Two of these skins, with hinge film bonded between them, make an end plate of the folding lift in a one-gram robot. Each robot has two such plates, so 80 skins are needed a year.

Datum: centre of the plate, x along the motor.

- Links hinge at y = ±2.5 (10 mm wide) and at x = +5 (4.7 mm wide). The side at x = -5 is free.
- Every hinge line is divided into five equal fields. In the outer two and the middle one, film bridges the gap and the link's skin starts 0.225 mm beyond the line. In the other two, the link's skin reaches the line.
- Facing skins must stand 0.45 mm apart in every field.
- On the upper plate a 4 mm motor can is glued along y = 0, over 9 mm. The lower plate is glued to the foot.
- A line pulls the motor up with up to 0.3 N at x = -8. A second line pulls it back toward the foot with up to 0.5 N at x = -6.1.
- Every milligram counts. Stocked sheet only, and no dies.

The skin only has to hold three hinge edges and one glue line, so it is a frame with a spine. I laser-cut it from 0.122 mm phenolic laminate, which is lighter than glass laminate and needs no die.

The frame starts as 10 x 5 mm with 1.1 mm borders. A spine 1 mm wide runs along the middle under the motor, where the round can comes closest and the glue sits. That leaves two windows of 7.8 x 0.9 mm.

The three hinged edges are set back 0.225 mm from their lines. Opposite the two fields where the link reaches the line, notches go in to 0.45 mm, so the gap stays at 0.45 mm all along. At the bottom of a notch 0.65 mm of border remains. The free end keeps its full 1.1 mm.

CAD program (CadQuery, mm):

```python
"""Plate skin."""

import cadquery as cq

SKIN_T = 0.122
PLATE_L = 10
PLATE_W = 5
WIDE = PLATE_L  # the two side legs
NARROW = 4.7  # the rear leg
END_BORDER = 1.1
SPINE_W = 1.0  # between the two windows of a plate, under the motor
FIELDS = 5
FLEX_L = 0.45  # free film between the skins
SETBACK = FLEX_L / 2  # hinge line to either end of a web
TOOTH_PLAY = 0.1  # both sides of a tooth together
LEGS = {"left": (-90, PLATE_W / 2, WIDE), "right": (90, PLATE_W / 2, WIDE), "rear": (0, PLATE_L / 2, NARROW)}  # heading, centre to hinge, width


def hinge_gap(width):
    """The castellated gap in the skins along a hinge line on the y axis; the link lies toward +x."""
    pitch = width / FIELDS
    gap = cq.Workplane("XY").center(-SETBACK / 2, 0).rect(SETBACK, 2 * width).extrude(SKIN_T)
    for x, count in ((0, FIELDS // 2 + 1), (-SETBACK, FIELDS // 2)):
        teeth = (
            cq.Workplane("XY", origin=(x, 0, 0))
            .rarray(1, 2 * pitch, 1, count)
            .rect(FLEX_L, pitch + TOOTH_PLAY)
            .extrude(SKIN_T)
        )
        gap = gap.union(teeth)
    return gap


skin = (
    cq.Workplane("XY")
    .rect(PLATE_L, PLATE_W)
    .rect(PLATE_L - 2 * END_BORDER, PLATE_W - 2 * END_BORDER)
    .extrude(SKIN_T)
    .union(cq.Workplane("XY").rect(PLATE_L, SPINE_W).extrude(SKIN_T))
)
for turn, root, width in LEGS.values():
    skin = skin.cut(hinge_gap(width).translate((root, 0, 0)).rotate((0, 0, 0), (0, 0, 1), turn))

result = skin
```
